- Inner tub of a delivery robot's compartment, open at the front. It takes a 350 x 280 x 200 mm box, 7.5 kg, and is wiped out daily.
- Datum: top of the steel floor it lies on, at the robot's centre; front is −y.
- In front, a frame's lip reaches into the mouth as far as y −188: 2 mm thick and, under its foam, 323.5 x 238.5 mm outside, corners R11.8, lower edge at z 4.7. Foam on the lip, 2.5 mm thick when free, must be squeezed by about a third.
- A spilt 0.3 litre drink must stay in while the robot stands level.
- The frame's upright corners beside the mouth are R36.5 inside, about x ±140, y −175.
- Uprights at x ±168 from y −168 back; door drives above from z 253.
- Behind, a steel flange with its front at y 205 has 4.3 mm holes at x ±90, z 19.
- 3,000 a year.

A seamless tub is the easiest thing to wipe and has no joint to leak, so it is one ABS moulding with 3 mm walls.

It is 390 mm deep, and that decides the draft. At 0.52 degrees each side wall opens 3.5 mm toward the mouth, and the tub still passes the uprights with 1.7 mm to spare. More draft would soon touch them. The floor lies level, and the ceiling rises 7.1 mm toward the mouth. The mould must therefore draw 0.52 degrees upward toward the front, midway between the two, which gives each of them 0.52 degrees of draft.

A spilt drink spreads over the level floor as far as the mouth, where the foam and the frame's lip hold it: 0.3 litre stands about 2.5 mm deep, and the lip's top is 3.7 mm above the tub's floor.

At the mouth the walls stand about 1.7 mm outside the frame's lip, which squeezes the 2.5 mm foam by 30%, as asked. Inside, the room is 320 x 235 mm at the back.

Two bosses on the back reach the flange at y 205 and take tapping screws from behind, so no screw shows inside. The sprue sits in the middle of the back, out of sight.

The model, in build123d:

```python
"""Lower liner. Here z counts from the ground: the steel floor's top, the brief's z 0, lies at FLOOR_TOP."""

import math
from build123d import *

CY = 175
FLOOR_TOP = 282
SHELF_TOP = 615
FRAME_R = 40
OPENING_W, DEPTH, LINER_WALL, MOUTH_Y = 320, 409, 3, -196  # the liners clear the frame's corners by 2.6 and the uprights by 1.7
COMPARTMENTS = {"upper": (SHELF_TOP, 315), "lower": (FLOOR_TOP, 235)}
LINER_DRAFT, LINER_BOSS_X, LINER_BOSS_Z, BACK_FLANGE_Y, STUB_Y, STUB_D = 0.52, 90, 19, 205, 206.5, 6
CUT = Mode.SUBTRACT
SIDES = (-1, 1)


def tan(degrees):
    return math.tan(math.radians(degrees))


def at_y(y):
    """Sketch plane with (x, z), looking from -y."""
    return Plane.XZ.offset(-y)


def oblong(plane, width, height, radius=0, centres=((0, 0),)):
    with BuildSketch(plane) as sketch:
        with Locations(*centres):
            if radius:
                RectangleRounded(width, height, radius)
            else:
                Rectangle(width, height)
    return sketch.sketch


def discs(plane, diameter, centres=((0, 0),), bore=0):
    with BuildSketch(plane) as sketch:
        with Locations(*centres):
            Circle(diameter / 2)
            if bore:
                Circle(bore / 2, mode=CUT)
    return sketch.sketch


def liner_body(name, grow, mouth=MOUTH_Y):
    """A compartment's room, grown by a wall: the floor lies level, sides and ceiling take the draft."""
    floor, height = COMPARTMENTS[name]
    back = DEPTH - CY - FRAME_R

    def section(y):
        lean = (back - y) * tan(LINER_DRAFT)
        high = height + 2 * lean
        return oblong(at_y(y), OPENING_W + 2 * (lean + grow), high + 2 * grow, 10 + lean + grow, [(0, floor + LINER_WALL + high / 2)])

    with BuildPart() as body:
        loft([section(mouth), section(back + grow)], ruled=True)
        fillet(body.faces().sort_by(Axis.Y)[-1].edges(), 5 + grow)
    return body.part


def liner_bosses(name):
    return [(side * LINER_BOSS_X, COMPARTMENTS[name][0] + LINER_BOSS_Z) for side in SIDES]


def liner_sprue(name):
    floor, height = COMPARTMENTS[name]
    return 0, floor + height / 2


name = "lower"

with BuildPart() as tub:
    add(liner_body(name, LINER_WALL))
    extrude(discs(at_y(BACK_FLANGE_Y), 7, liner_bosses(name)), 10, taper=-1)
    extrude(discs(at_y(STUB_Y), STUB_D, [liner_sprue(name)]), 11, taper=-1.5)  # the sprue's stub stays on the back
    add(liner_body(name, 0, MOUTH_Y - 1), mode=CUT)
    extrude(discs(at_y(BACK_FLANGE_Y), 2.8, liner_bosses(name)), 8.5, mode=CUT)

result = tub.part
```
